- Centres a gripper on a robot's tool flange. The gripper's top plate lies flat on the flange, and screws clamp the two together.
- The flange has a recess 100 H7, 8 mm deep.
- The gripper's plate is aluminium, 12 mm thick, with a bore of 94 mm on the same axis. The part stays in this plate when the gripper is taken off.
- It must not stand out below the plate.
- Side load: up to 700 N in a stop, if the screws' friction is left out of account.
- The gripper is changed now and then by hand, from below.
- 120 a year.

Milling the boss from the gripper's plate would mean starting from much thicker stock. A separate ring, turned from hollow bar and pressed in, costs less metal. I use 6061 like the plate, so the press fit doesn't loosen with temperature.

The upper part is 99.94 mm across and 6 mm high. It enters the 100 H7 recess without force and stays 2 mm off its floor, so the plate and not the ring takes the seat. A 0.5 mm chamfer helps it in when the gripper is lifted up by hand.

The lower part is 94.08 mm for the 94 mm bore, an interference of 0.08 mm. It is 11 mm long and ends 1 mm inside the plate. The step of nearly 3 mm between the two rests on the plate's top and sets the height. The bore is 80 mm.

The part in CadQuery (millimetres):

```python
"""Centring ring."""

import cadquery as cq

LEAD_IN = 0.5  # chamfer on the end of each spigot
PILOT_PLAY = 0.06  # taken off the flange spigot
FLANGE_PILOT = 100
CENTRING_H, CENTRING_SEAT, CENTRING_PRESS, CENTRING_BORE = 6, 94, 0.08, 80  # height over the plate, the plate's bore, interference in it, the ring's own bore
PLATE_T = 12

ring = (
    cq.Workplane("XY")
    .circle((FLANGE_PILOT - PILOT_PLAY) / 2)
    .extrude(CENTRING_H)
    .faces(">Z")
    .edges()
    .chamfer(LEAD_IN)
    .faces("<Z")
    .workplane()
    .circle((CENTRING_SEAT + CENTRING_PRESS) / 2)
    .extrude(PLATE_T - 1)
    .faces("<Z")
    .edges()
    .chamfer(LEAD_IN)
    .faces(">Z")
    .workplane()
    .hole(CENTRING_BORE)
)

result = ring
```
